We need the lengthwise tie for a hospital trolley that carries an 11 kg therapy machine. The trolley has two end frames of 30 mm square steel tube with 1.5 mm walls. Their facing sides are 570 mm apart. One tie goes between the feet, centred 117 mm above the floor, and one between the posts, centred at 605 mm. The same piece should serve in both places. Both ends meet flat tube faces 30 mm wide, and the finished trolley is powder-coated and baked. Pushing the trolley lengthwise brings about 6 N m to each end of a tie. It is wiped with disinfectant daily. We build 4,000 ties a year.

The tie only has to keep two frames square, so a straight length of the frames' own tube does it: 30 × 30 × 1.5 mm in S235, sawn to 570 mm. The section modulus is (30⁴ − 27⁴) / 180 = 1,548 mm³, so 6 N m gives 4 MPa. Strength doesn't set the size. The 30 mm faces do, because tube of equal width meets them edge to edge, with no open ends to collect dirt.

Welding all round shuts the tube, and air trapped in it would expand in the coating oven. One 5 mm hole at mid-length lets it out. It goes through the lower wall only, where it is out of sight and also drains. The piece is symmetrical about its middle, so either end fits either frame.

CAD program (build123d, mm):

```python
"""Trolley beam."""

from build123d import *

BOX, BOX_WALL, BOX_R = 30, 1.5, 2  # square tube
POST_PITCH = 600
BEAM_LENGTH = POST_PITCH - BOX
VENT = 5
DOWN = (Align.CENTER, Align.CENTER, Align.MAX)
CUT = Mode.SUBTRACT


def square_tube(length):
    with BuildPart() as tube:
        with BuildSketch(Plane.YZ.offset(-length / 2)):
            RectangleRounded(BOX, BOX, BOX_R)
            RectangleRounded(BOX - 2 * BOX_WALL, BOX - 2 * BOX_WALL, BOX_R - BOX_WALL, mode=CUT)
        extrude(amount=length)
    return tube.part


with BuildPart() as beam:
    add(square_tube(BEAM_LENGTH))
    Cylinder(VENT / 2, BOX, align=DOWN, mode=CUT)  # vent

result = beam.part
```
